The video antenna must stand beside the camera head at the top of a mast without ever being touched by it. Design its bracket; 60 a year, outdoors.

Take z = 0 at the top face of the mast's head plate and the mast's axis as centre. The plate has two M4 threads at x = 14 and 26, y = 46, and ends at y = 70.

The camera head pans and tilts about that axis. It sweeps a radius of 141 mm above z = 75, and one of 125 mm from there down to z = 60.

The antenna is 24 mm thick, weighs 0.13 kg and stands 362 mm tall. It screws in from above with an M12 x 1.5 thread 12 mm long, and its lead leaves underneath. Somebody will grab it: allow 50 N at its tip.

The antenna's axis has to be more than 141 + 12 = 153 mm from the mast. I put it at x = 20, y = 158, which is 159 mm out and leaves 6 mm of air. To get there, the arm leaves the plate low and climbs under the camera's sweep to a seat at z = 70.

It is a bent bar, 24 mm wide: an 8 mm foot, a slope about 12 mm thick and a 12 mm pad that gives the antenna's thread its full length. The pad is open below for the lead.

A pull of 50 N at the tip gives 50 × 0.432 = 21.6 N m at the foot. Through the two screw holes 15 mm of width remain, so the stress is about 135 MPa, half of what 6061-T6 yields at.

The side view holds the whole shape, so the mill cuts it from a block in one outline. The holes in foot and pad are drilled in a jig.

CAD program (FreeCAD, mm):

```python
"""Antenna arm. Holds the video antenna clear of the camera's swing."""

import FreeCAD as App
import Part
from FreeCAD import Vector

CLEAR = {3: 3.4, 4: 4.5, 5: 5.5, 6: 6.6, 8: 9, 10: 11, 12: 13.5}
ANTENNA_AT = (20, 158)
ANTENNA_RISE = 70
ANTENNA_ARM_W = 24
ANTENNA_FOOT_Y = 46


def drill(shape, places, d, depth):
    holes = [Part.makeCylinder(d / 2, depth, place, Vector(0, 0, -1)) for place in places]
    return shape.cut(holes)


def antenna_screws(z):
    return [Vector(ANTENNA_AT[0] + x, ANTENNA_FOOT_Y, z) for x in (-6, 6)]


(x, y), foot, top = ANTENNA_AT, ANTENNA_FOOT_Y, ANTENNA_RISE

# (y, z) corners; a corner's third number is its radius
corners = [(foot - 9, 0), (foot + 24, 0, 6), (y - 12, top - 12, 8), (y + 14, top - 12),
           (y + 14, top), (y - 18, top, 8), (foot + 14, 8, 8), (foot - 9, 8)]
points = [Vector(x - ANTENNA_ARM_W / 2, c[0], c[1]) for c in corners]
profile = Part.Face(Part.makePolygon(points + points[:1]))
arm = profile.extrude(Vector(ANTENNA_ARM_W, 0, 0))

for corner in corners:
    if len(corner) > 2:
        middle = Vector(x, corner[0], corner[1])
        edges = [e for e in arm.Edges if e.CenterOfMass.distanceToPoint(middle) < 0.01]
        arm = arm.makeFillet(corner[2], edges)

arm = drill(arm, antenna_screws(8), CLEAR[4], 8)
arm = drill(arm, [Vector(x, y, top)], 12, 12)

result = arm
Part.show(result)
```
